- Covers the striker of a robot's turning stop from the side, so that nobody reaches in behind it.
- Datum: the turning axis, and the turret's underside as z = 0.
- The turret is round, radius 238, from z = 0 to +37. It has M6 threads at z = +18, at 133°, 165° and 197°.
- The striker hangs under the turret at 180°, 44 wide, out to radius 236 and down to z = −25.
- Fixed parts pass beneath as the turret turns: a stop dog out to radius 234 and up to z = −3, and its guide out to radius 244 and up to z = −28.
- Load: knocks and leaning hands only.
- Indoors, painted surroundings. 300 a year.

This is a guard with little load but tight neighbours. It has to hang outside the dog at radius 234 and stay above the guide at −28. A strip of 3 mm S235 sheet, laser-cut and rolled to an inner radius of 238, lies flat on the turret and clears the dog by 4 mm.

Its lower edge is at −25, level with the striker's lower end and 3 mm above the guide. The upper edge is at +31, 13 mm above the screws and still on the turret's round face.

The strip spans 80°, from 125° to 205°, which takes in all three threads with 8° to spare at each end and covers the striker. The screw holes are drilled after rolling, so that the bend can't distort them.

The part in OpenSCAD (millimetres):

```openscad
// Turret skirt. Here the turret's underside is at z = 275, and +X points to the brief's 165°.

$fn = 360;
eps = 0.01;

SHEET = 3.04;
TURRET_R = 238;
CLEAR_M6 = 6.6;

SKIRT_SPAN = 80;
SKIRT_Z = [250, 306];
SKIRT_SEATS = [-32, 0, 32];
SEAT_Z = 293;

module skirt_bolts() {
    for (a = SKIRT_SEATS)
        rotate([0, 0, a])
            translate([TURRET_R - 1, 0, SEAT_Z])
                rotate([0, 90, 0])
                    cylinder(d = CLEAR_M6, h = SHEET + 1 + eps, $fn = 96);
}

module turret_skirt() {
    difference() {
        rotate([0, 0, -SKIRT_SPAN / 2])
            rotate_extrude(angle = SKIRT_SPAN)
                translate([TURRET_R, SKIRT_Z[0]])
                    square([SHEET, SKIRT_Z[1] - SKIRT_Z[0]]);
        skirt_bolts();
    }
}

turret_skirt();
```
